A 50 mm mast and three thin leads come up through the roof of a clinic cart's cabinet, and this part covers the opening. The roof rises toward the front at 23.5°; measured level from the mast's axis, the opening runs from 41 mm behind to 78 mm ahead and is 64 mm wide, and holes for 4.2 mm tapping screws, driven from under the roof, lie 178 mm behind and 57 mm ahead, 58 mm to each side. An electronics box hangs 125 mm above the roof at the mast, and two of the leads need room to bend up into it; the third goes on to a touch panel. The mast is welded and may lean a little, the surface is wiped with disinfectant, and 40 are made a year.

The underside has to follow a sloping roof, and the shape is a hollow shell with bosses inside. Sintered PA12 makes that in one piece without a mould, which 40 a year wouldn't pay for. Raw from the powder it is rough and slightly porous and would hold dirt, so each hood is vapour-smoothed after sintering. The solvent's vapour melts the skin into a smooth, closed one that can be wiped clean; it is one more step for each piece, but needs no mould either.

The shell is 150 mm wide with 2 mm walls and runs from 218 mm behind the mast to 93 mm ahead, so it covers the opening and all four screws. At the mast it stands 85 mm over the roof, which leaves 40 mm under the box there, and 35 mm at the leads' hole further forward. Its top falls slightly to the rear, and the edges along its sides are bevelled; those that run across it are not.

The mast's hole is 62 mm. The 6 mm all round lets a leaning mast pass without touching, but it stays open, so this is a cover and not a seal. The leads have a 30 mm hole for a grommet ahead of the mast.

Four solid bosses, grown into the side walls, take the screws from below in 3.3 mm holes. No screw head shows on top.

Left as plain blocks, the two rear bosses would break out through the bevels beside them by up to 4.3 mm, and their sharp corners would catch a cloth or a glove. So they are cut off inside the wall, 1 mm under the bevels' outside, which stays smooth; the screw holes lie deep enough inside to stay whole.

CAD program (FreeCAD, mm):

```python
"""Hood. x runs forward, with the mast's axis at x = -107, y = 0; z is the height over the cabinet's underside. Sintered in PA12, then vapour-smoothed."""

from math import cos, radians, tan
import FreeCAD as App
import Part
from FreeCAD import Vector

UP = Vector(0, 0, 1)
DOWN = Vector(0, 0, -1)
THIN = 1.5


def sunk(places, depth):
    """The same places, further along their screws."""
    return [(point - axis * depth, axis) for point, axis in places]


MAST_X, MAST_WAY = -107, 62  # the hole leaves the welded mast room to lean
WAY_D = 30
REAR_X = -490
REAR_H = 379
SLOPE = 23.5
ROOF = App.Placement(Vector(REAR_X, 0, REAR_H), App.Rotation(Vector(0, 1, 0), -SLOPE))


def roof_h(x):
    return REAR_H + (x - REAR_X) * tan(radians(SLOPE))


def roof_u(x):
    """The way along the roof to x."""
    return (x - REAR_X) / cos(radians(SLOPE))


HOOD_W, HOOD_BEVEL, HOOD_WALL, HOOD_FOOT, HOOD_BACK, HOOD_NOSE, HOOD_WAY_X = 150, 18, 2, -325, (-232, 622), (-14, 640), -52
HOOD_RISE = (HOOD_NOSE[1] - HOOD_BACK[1]) / (HOOD_NOSE[0] - HOOD_BACK[0])
# each place is a point and the axis out of the face that a screw bears on
hood_way = (Vector(HOOD_WAY_X, 0, HOOD_NOSE[1] + (HOOD_WAY_X - HOOD_NOSE[0]) * HOOD_RISE), Vector(-HOOD_RISE, 0, 1))
hood_screws = [(ROOF.multVec(Vector(roof_u(x), side * 58, 0)), ROOF.Rotation.multVec(DOWN)) for x in (-285, -50) for side in (-1, 1)]


def bore(shape, places, d, depth):
    """Holes from each place along its screw's way."""
    for point, axis in places:
        shape = shape.cut(Part.makeCylinder(d / 2, depth, point, axis * -1))
    return shape


def hood_form(inset):
    half = HOOD_W / 2 - inset
    corners = [(HOOD_FOOT - 30, roof_h(HOOD_FOOT) - 55), HOOD_BACK, HOOD_NOSE, (HOOD_NOSE[0], roof_h(HOOD_FOOT) - 55)]
    points = [Vector(x, -half, z) for x, z in corners]
    profile = Part.Face(Part.makePolygon(points + points[:1]))
    if inset:
        profile = profile.makeOffset2D(-inset, 2)  # 2: sharp corners
    form = profile.extrude(Vector(0, 2 * half, 0))
    edges = [e for e in form.Edges if abs(e.CenterOfMass.y) > 1 and e.CenterOfMass.z > REAR_H + 60]
    return form.makeChamfer(HOOD_BEVEL - 0.6 * inset, edges)


hood = hood_form(0).cut(hood_form(HOOD_WALL))
boss_form = hood_form(1)
for point, axis in hood_screws:
    side = 1 if point.y > 0 else -1
    boss = Part.makeBox(14, 23, 14, Vector(roof_u(point.x) - 7, side * 62 - 11.5, THIN))
    boss = boss.transformed(ROOF.toMatrix())
    hood = hood.fuse(boss.common(boss_form))  # ends the boss inside the wall, clear of the bevel's outside
hood = hood.removeSplitter()

below = Part.makeBox(600, 200, 300, Vector(0, -100, THIN - 300))
hood = hood.cut(below.transformed(ROOF.toMatrix()))
hood = bore(hood, sunk(hood_screws, THIN), 3.3, 14)
hood = bore(hood, [(Vector(MAST_X, 0, HOOD_NOSE[1]), UP)], MAST_WAY, 30)
hood = bore(hood, [hood_way], WAY_D, HOOD_WALL + 1)

result = hood.removeSplitter()
Part.show(result)
```
